A copper wire of 0.025 mm, which breaks at about 0.1 N, needs an end that students can grip and push into a bench socket. The part houses one turned contact with a body 1.5 mm in diameter and 4 mm long; half of them get a 3.3 mm pin, half a sleeve. From the socket's front plane, the mouth is 3.2 mm square and 3.1 mm deep, with its two upper corners cut by 0.8 mm, and a 1 mm hole leads on from its floor. The mating sleeve starts 3.7 mm in; the mating pin's tip is 0.4 mm in. Either pair should overlap by 2 mm. The mouth's axis is 2.4 mm above the bench. It carries up to 2.7 kV, under a cover. Forty are made a year.

Two contact types must fit one housing, so the stop position settles the lengths. With the contact's face 2.4 mm ahead of the shoulder, a pin ends at 5.7 mm, which is 2.0 mm into its sleeve. A sleeve placed there takes 2.0 mm of the opposite pin.

The nose is 3 mm square and 3 mm long, with 0.1 mm of play on each side. Two corners cut by 0.8 mm let it in one way up only. A 1.6 mm bore from behind ends at a 0.6 mm wall with a 1 mm hole, and the contact is pushed up to that wall. Behind the contact 1.4 mm of bore remains for glue, which takes the wire's pull off the solder.

The grip is 4.4 mm square, so it clears the bench by 0.2 mm. Clear resin lets UV light cure the glue. It is printed standing on its back, so the bore is upright and drains.

CAD program (build123d, mm):

```python
"""Plug. A grip and a keyed nose along +X, bored from behind for one contact. The origin is the middle of the shoulder."""

from build123d import *

BARREL_BORE = 1.6
PIN_BORE = 1
STOP_T = 0.6  # the wall that a contact is pushed up to
NOSE_W = 3
NOSE_L = 3
NOSE_KEY = 0.8  # two corners are cut off, so that it goes in one way up
GRIP_W = 4.4
GRIP_L = 3
HOUSING_EDGE = 0.6
LEAD_IN = 0.3
PLUG_STOP = NOSE_L - STOP_T


def nose_section(play=0):
    """The keyed outline of a plug's nose."""
    with BuildSketch() as section:
        Rectangle(NOSE_W + 2 * play, NOSE_W + 2 * play)
        chamfer(section.vertices().group_by(Axis.Y)[-1], NOSE_KEY)
    return section.sketch


nose = nose_section()
with BuildPart() as plug:
    with BuildSketch(Plane.YZ):
        RectangleRounded(GRIP_W, GRIP_W, HOUSING_EDGE)
    extrude(amount=-GRIP_L)
    with BuildSketch(Plane.YZ):
        add(nose)
    extrude(amount=NOSE_L)
    with Locations(Plane.YZ.offset(-GRIP_L).reverse()):
        CounterBoreHole(PIN_BORE / 2, BARREL_BORE / 2, GRIP_L + PLUG_STOP)
    ends = plug.edges().group_by(Axis.X)
    chamfer(ends[0] + ends[-1], LEAD_IN)

result = plug.part
```
